- Cartridge of a hand release: a quarter turn of its spool frees both sides of a hydraulic cylinder to the tank.
- Datum: the block's front face. Cavity: 19 mm bore to 18 deep, 18 to 37, 17 to 44.5, then M14 × 1 and the tank way.
- Oil enters from the side at 11.5 and 32.5 mm, each at up to 210 bar; the two must stay apart.
- Spool: 8 mm, with 3.98 mm cam radius and a 6 mm stem to the front. Each cam lifts a 4 mm ball by about 0.5 mm.
- A spring band round the body holds each ball.
- The lever at the front, 22.6 mm out, needs a 4 mm stop pin and a 4 × 11 ball plunger, opposite each other at 8.5 mm radius.
- The cartridge is screwed home, then backed off by less than a turn until the stop pin is uppermost. A bracket's edge, below the axis at 30° to the level and 11.15 mm from it, then keeps the cartridge from turning.
- 300 a year.

Three O-rings, one in each step of the cavity, part the two oil entries from each other, the tank and the outside. Since the lands step down from 18.95 to 16.95 mm, no ring scrapes over a cross hole. The steps also keep thrust low: at most 29 mm² at 21 MPa, or 0.6 kN, from each entry on the thread.

At each entry the body is waisted to 13 mm, for oil and the spring band. A flat-bottomed hole there leaves a 0.5 mm lip over the spool's bore, with a 3.5 mm hole. The ball dips 0.5 mm into the bore, where the cam reaches it. At 210 bar it presses with 202 N, and its seat is coined with a ball; hence 42CrMo4.

A hexagon of 22 mm across flats takes the spanner, the bracket's edge, the stop pin and the plunger. Lands, grooves, thread and spool bore are turned in one chucking.

CAD program (build123d, mm):

```python
"""Release body. z runs from the hexagon's front end into the block, whose front face is at z = 22; +y is up, toward the stop pin and the balls."""

import math
from collections import namedtuple
from build123d import *

Cut = namedtuple("Cut", "tool d depth pitch length", defaults=[0, 0])
Holes = namedtuple("Holes", "spots way cuts")  # mouths, the way into the metal, and the cuts from the mouth
Turned = namedtuple("Turned", "outside inside grooves recesses threads front rear", defaults=[()] * 6)
NY = (0, -1, 0)
PZ = (0, 0, 1)
NZ = (0, 0, -1)
DRILL_POINT, LEAD_ANGLE, SEAT_ANGLE = 118, 30, 12


def reamed(d, depth):
    return [Cut("drill", round(d - 0.2, 1), depth + 1), Cut("ream", d, depth), Cut("sink", round(d) + 0.6, 0)]


RING_DEPTH, RING_WIDTH = 1.15, 2  # groove for a 1.5 cord: 23% squeeze, 77% fill


def ring_groove(bore, start):
    return (bore - 2 * RING_DEPTH, start, start + RING_WIDTH)


LOAD_Z = 16.5  # a height in the block; it does not shape this part
ROD_PORT = (69.5, -LOAD_Z)
BLOCK_X0 = 58
CHECK_X = 90.5
RISER_X = ROD_PORT[0]
RELEASE_BORES = [(19, 18), (18, 37), (17, 44.5)]  # stepped, so that no ring rubs over a cross hole
POINT = math.tan(math.radians(90 - DRILL_POINT / 2))  # height of a drill's point for each mm of radius
RELEASE_X = 36
RELEASE_AF = 22
RELEASE_HEX = BLOCK_X0 - RELEASE_X
RELEASE_BALLS = (RISER_X - RELEASE_X, CHECK_X - RELEASE_X)
RELEASE_BALL, RELEASE_HOLE, RELEASE_SEAT, RELEASE_WAIST = 4, 3.5, 4.5, 13
SPOOL_D = 8
STEM_D = 6
SPOOL_STEP = 10
RELEASE_RINGS, RELEASE_LANDS = (25.5, 43, 61.5), (*RELEASE_BALLS, 66)
RELEASE_BODY = Turned(outside=[(25, RELEASE_HEX, 0.8), *((d - 0.05, end, 0.3) for (d, _), end in zip(RELEASE_BORES, RELEASE_LANDS)), (14, 75.5, 0.6)],
                      grooves=[*(ring_groove(d, z) for (d, _), z in zip(RELEASE_BORES, RELEASE_RINGS)), *((RELEASE_WAIST, z - 4, z + 4) for z in RELEASE_BALLS), (12.5, 66, 68.15)],
                      threads=[(14, 1, 68.15, 75.5)], front=reamed(STEM_D, SPOOL_STEP + 1),
                      rear=[Cut("flat", SPOOL_D - 0.2, 75.5 - SPOOL_STEP), Cut("drill", STEM_D + 0.6, 75.5 - SPOOL_STEP), Cut("ream", SPOOL_D, 75 - SPOOL_STEP), Cut("sink", SPOOL_D + 1, 0)])
STOP_R = 8.5
STOP_D = 4
STOP_IN = 7
DETENT_D = 4
DETENT_L = 11
DETENT_OUT = 0.4
RELEASE_HOLES = {
    "ball seats": Holes([(0, RELEASE_WAIST / 2, z) for z in RELEASE_BALLS], NY, [Cut("flat", RELEASE_BALL + 1, RELEASE_WAIST / 2 - RELEASE_SEAT), *reamed(RELEASE_HOLE, 4)[:2]]),
    "stop pin": Holes([(0, STOP_R, 0)], PZ, reamed(STOP_D - 0.02, STOP_IN)[:2]),
    "detent": Holes([(0, -STOP_R, 0)], PZ, reamed(DETENT_D - 0.02, DETENT_L - DETENT_OUT)[:2]),
}


def spun(points):
    """A solid of revolution about z from (diameter, z) points."""
    return Solid.revolve(Face(Wire.make_polygon([(d / 2, 0, z) for d, z in points])), 360, Axis.Z)


def cutter(cut):
    if cut.tool == "sink":
        return spun([(0, cut.depth), (cut.d, cut.depth), (0, cut.depth + cut.d / 2)] if cut.d < 10 else
                    [(0, cut.depth), (cut.d, cut.depth), (cut.d - 4, cut.depth + 2), (0, cut.depth + 2)])
    if cut.tool == "lead":
        end = cut.depth + 1.5 / math.tan(math.radians(LEAD_ANGLE))
        return spun([(0, cut.depth), (cut.d, cut.depth), (cut.d - 3, end), (0, end)])
    if cut.tool == "seat":
        knee, end = cut.d - 2 * cut.length * math.tan(math.radians(SEAT_ANGLE)), cut.depth + cut.length
        return spun([(0, cut.depth), (cut.d, cut.depth), (knee, end), (knee - 3, end + 1.5), (0, end + 1.5)])
    tip = POINT * cut.d / 2 if cut.tool == "drill" else 0
    return spun([(0, 0), (cut.d, 0), (cut.d, cut.depth), (0, cut.depth + tip)])


def sink_holes(table):
    """Cuts every hole of a table out of the part that is being built."""
    for holes in table.values():
        first, *more = [cutter(cut) for cut in holes.cuts]
        tool = first.fuse(*more).clean() if more else first
        add([Plane(spot, z_dir=holes.way) * tool for spot in holes.spots], mode=Mode.SUBTRACT)


def stepped(steps, inside=False):
    """The (diameter, z) corners of a stepped profile from z = 0, with its outer edges chamfered."""
    way, points, start = -1 if inside else 1, [], 0
    for k, (d, end, edge) in enumerate(steps):
        before, after = (0 <= j < len(steps) and way * steps[j][0] > way * d for j in (k - 1, k + 1))
        height, run = edge if isinstance(edge, tuple) else (edge, edge)
        back = d - way * 2 * height
        points += [(d, start)] if before or not edge else [(back, start), (d, start + run)]
        points += [(d, end)] if after or not edge else [(d, end - run), (back, end)]
        start = end
    return list(dict.fromkeys(points))


def length(piece):
    return piece.outside[-1][1]


def turn(piece):
    """Adds a turned piece to the part that is being built: blank, bore, grooves, then the holes in its ends."""
    end = length(piece)
    add(spun([(0, 0), *stepped(piece.outside), (0, end)]))
    if piece.inside:
        add(spun([(0, 0), *stepped(piece.inside, inside=True), (0, end)]), mode=Mode.SUBTRACT)
    for d, start, stop in piece.grooves:
        add(spun([(d, start), (d + 30, start), (d + 30, stop), (d, stop)]), mode=Mode.SUBTRACT)
    for d, start, stop in piece.recesses:
        add(spun([(0, start), (d, start), (d, stop), (0, stop)]), mode=Mode.SUBTRACT)
    ends = {"front": Holes([(0, 0, 0)], PZ, piece.front), "rear": Holes([(0, 0, end)], NZ, piece.rear)}
    sink_holes({name: holes for name, holes in ends.items() if holes.cuts})


def flats(af, sides, start, end, rotation=0):
    """A sketch-and-extrude that leaves a polygon across a shaft between two heights."""
    with BuildSketch(Plane.XY.offset(start)) as waste:
        Circle(af)
        RegularPolygon(af / 2, sides, major_radius=False, rotation=rotation, mode=Mode.SUBTRACT)
    extrude(waste.sketch, amount=end - start, mode=Mode.SUBTRACT)


with BuildPart() as body:
    turn(RELEASE_BODY)
    flats(RELEASE_AF, 6, 0, RELEASE_HEX, rotation=30)
    sink_holes(RELEASE_HOLES)

result = body.part
```
